Two flow meters are read through an open window in the front of a control box that also holds live mains parts. This part carries the meters and keeps fingers away from the mains.

Measured from the box's lower front corner on its fixed side (x across, y rearward, z up, mm):
- Window: x 13 to 67, z 27 to 143. The front wall is 1 thick.
- Space across: from the fixed side plate at x 1 to a removable cover at x 77.7.
- Meters: 25 wide, 26 deep and 102 high, side by side on x 27 and 53. Each is held at its back by two M14 x 1 threaded ports, at z 42 and 118, with nuts behind.
- The meters' faces should stand 2 to 5 behind the front wall.

Indoor air, wiped with isopropanol. 400 a year.

A flat plate would hold the meters, but a finger could reach round it. I make a pan that opens toward the window, so its four walls shut off the space behind.

Its floor stands with its front face at y 30, which puts the 26 mm deep meters 3 mm behind the front wall. The walls are 29.7 mm high and end 0.3 mm short of that wall, a gap no finger enters. The pan is 76.4 mm wide, from the side plate to 0.3 mm before the cover, so the cover still slides on. Its 130 mm height, from z 15 to 145, covers the whole window.

Four 14.3 mm holes take the meters' ports. 304 at 1 mm can be welded to the side plate, which also earths it. The blank is laser cut and folded on the press brake, with relieved corners.

The part in build123d (millimetres):

```python
"""Meter bracket."""

from build123d import *

SKIN = 1
RELIEF_T, CORNER_GAP = 2.5, 0.15  # at folded corners: relief in thicknesses, gap in mm
PORT_HOLE = 14.3
BOX_W = 80
METER_XS, METER_Z, METER_PORTS, METER_WALL = (27, 53), 80, (-38, 38), 30
COVER_X = BOX_W - SKIN - 0.3
CUT = Mode.SUBTRACT
TO_FRONT = Rot(90, 0, 0)
TO_BACK = Rot(-90, 0, 0)


def folded(corners, t, length, plane, radii=None):
    """A bent strip, centred on the plane. The sheet lies left of the corners; inside radii are t unless given."""
    right = [Vector(c) for c in corners]
    normals = [Vector(a.Y - b.Y, b.X - a.X).normalized() for a, b in zip(right, right[1:])]
    left = [p + (m + n) * t / (1 + m.dot(n)) for p, m, n in zip(right, normals[:1] + normals, normals + normals[-1:])]
    with BuildPart() as strip:
        with BuildSketch(plane.offset(-length / 2)) as section:
            Polygon(*right, *left[::-1], align=None)
            for k, r in enumerate(radii or [t] * (len(right) - 2), 1):
                inner, outer = (left, right) if normals[k - 1].cross(normals[k]).Z > 0 else (right, left)
                fillet(section.vertices().sort_by_distance(inner[k])[0], r)
                fillet(section.vertices().sort_by_distance(outer[k])[0], r + t)
        extrude(amount=length, dir=plane.z_dir)
    return strip.part


def trough(w, h, lip=0):
    """Corners of a U that stands on its web, or of a C with lips."""
    corners = [(-w / 2, h), (-w / 2, 0), (w / 2, 0), (w / 2, h)]
    return [(lip - w / 2, h), *corners, (w / 2 - lip, h)] if lip else corners


def tray(l, w, h, t, lip=0, skirt=0):
    """A pan on z = 0 with four walls, lips along l, ends higher by skirt, and relieved corners as they leave the brake."""
    with BuildPart() as pan:
        for corners, length, plane in ((trough(w, h, lip), l, Plane.YZ), (trough(l, h + skirt), w, Plane.XZ)):
            with BuildPart():
                add(folded(corners, t, length - 2 * (t + CORNER_GAP), plane))
                with Locations(plane.offset(-length / 2), plane.offset(length / 2)):
                    Box(l + w, 2 * RELIEF_T * t, 2 * RELIEF_T * t, mode=CUT)
    return pan.part


def holes(d, *places, depth=12):
    with Locations(*places):
        Cylinder(d / 2, depth, mode=CUT)


width = COVER_X - 2 * SKIN - 0.3
with BuildPart() as bracket:  # a pan that shuts the window off from the mains parts
    with Locations(Pos(SKIN + width / 2, METER_WALL + SKIN, METER_Z) * TO_FRONT):
        add(tray(width, 130, METER_WALL - 0.3, SKIN))
    holes(PORT_HOLE, *[Pos(x, METER_WALL, METER_Z + z) * TO_BACK for x in METER_XS for z in METER_PORTS])

result = bracket.part
```
